Design the piece that joins a bought propeller to a bought motor on a drone. Heights are from the motor's top face.

**Motor:** the shaft stands 4 mm proud and is 3.97 mm thick. Three M2 threads lie at radius 7.5 mm, at 60°, 180° and 300°. Six 4.5 mm air vents lie at radius 9.6 mm, at 30° and every 60° on, and must stay open. M2 heads are 3.8 mm wide and 2 mm high.

**Propeller:** the hub is 8 mm thick. Its bore is 8 mm round for the lowest 3.5 mm; above that it has flats 6 mm apart. A washer 2.28 mm thick with flats 6.3 mm apart lies on top, then an M5 × 0.8 nut with 8.4 mm of thread depth.

It turns at up to 10,700 rpm with 0.16 N m and 11.3 N of lift, so it must run true. Used outdoors. 400 a year.

Running true decides the process. The bore, the propeller's pilot and the stud are all round one axis, so I turn the piece from 6061-T6 bar and ream the bore. Flats, screw holes and scallops follow on the mill, then anodising.

A 4 mm bore centres it on the shaft. The flange is 19.5 mm across and 2.5 mm thick. Each screw carries 0.16 / 0.0075 / 3 = 7 N of drive. Six 4.8 mm scallops in the rim keep the vents open. The boss is 11 mm, which just clears the screw heads, and its seat is 8.5 mm up, 4 mm above them.

The pilot is 7.97 mm, so the propeller sits within 0.015 mm of the adapter's centre. It is 3 mm long and stays in the round part of the bore. The flats above, 5.9 mm apart, drive the propeller and reach into the washer, but stop 1.28 mm below its top. The nut therefore clamps the propeller and not the adapter. The M5 stud stands 6.7 mm above the washer, so it cannot bottom in the nut.

CAD program (CadQuery, mm):

```python
"""Prop adapter. The shaft centres it. Its round pilot centres the propeller, and the flats above that drive it.

z = 0 is the motor's mounting face, 27.5 mm below its top face, where the adapter starts."""

import math
import cadquery as cq

M2_CLEAR = 2.2
LEAD_IN = 0.5
EDGE = 0.3
CAP_TOP = 27.5
CAP_VENT_R = 9.6
CAP_VENTS = 6
SHAFT_D = 4
ADAPTER_D, ADAPTER_FLANGE, ADAPTER_BOSS_D, ADAPTER_SCREW_R, ADAPTER_SCREWS = 19.5, 30, 11, 7.5, 3
ADAPTER_BORE_TOP, SCALLOP_D = 33.5, 4.8
PROP_BORE, PROP_FLATS = 8, 6  # the keyed hub that multicopter propellers for 2212 motors have
KEY_D, KEY_FLATS = PROP_BORE - 0.03, PROP_FLATS - 0.1
PROP_SEAT, PILOT_TOP, KEY_TOP, STUD_D, STUD_TOP = 36, 39, 45, 5, 53


def drill_point(d):
    """Height of the cone that a 118 degree drill leaves."""
    return d / 2 / math.tan(math.radians(59))


flange, boss, key, stud, bore = ADAPTER_D / 2, ADAPTER_BOSS_D / 2, KEY_D / 2, STUD_D / 2, SHAFT_D / 2
adapter = (
    cq.Workplane("XZ")
    .polyline([
        (bore + EDGE, CAP_TOP), (flange, CAP_TOP), (flange, ADAPTER_FLANGE - EDGE), (flange - EDGE, ADAPTER_FLANGE), (boss, ADAPTER_FLANGE), (boss, PROP_SEAT), (key, PROP_SEAT),
        (key, KEY_TOP - LEAD_IN), (key - LEAD_IN, KEY_TOP), (stud, KEY_TOP), (stud, STUD_TOP - 0.6), (stud - 0.6, STUD_TOP), (0, STUD_TOP),
        (0, ADAPTER_BORE_TOP + drill_point(SHAFT_D)), (bore, ADAPTER_BORE_TOP), (bore, CAP_TOP + EDGE)])
    .close()
    .revolve(360, (0, 0, 0), (0, 1, 0))
)

flats = (
    cq.Workplane("XY", origin=(0, 0, PILOT_TOP))
    .pushPoints([(0, (KEY_FLATS + KEY_D) / 2), (0, -(KEY_FLATS + KEY_D) / 2)])
    .box(KEY_D, KEY_D, KEY_TOP - PILOT_TOP, centered=(True, True, False))
)
screws = (
    cq.Workplane("XY")
    .polarArray(ADAPTER_SCREW_R, 180, 360, ADAPTER_SCREWS)
    .circle(M2_CLEAR / 2)
    .extrude(STUD_TOP)
)
# scallops leave the bell's vents open
scallops = (
    cq.Workplane("XY")
    .polarArray(CAP_VENT_R, 180 / CAP_VENTS, 360, CAP_VENTS)
    .circle(SCALLOP_D / 2)
    .extrude(STUD_TOP)
)

result = adapter.cut(flats).cut(screws).cut(scallops)
```
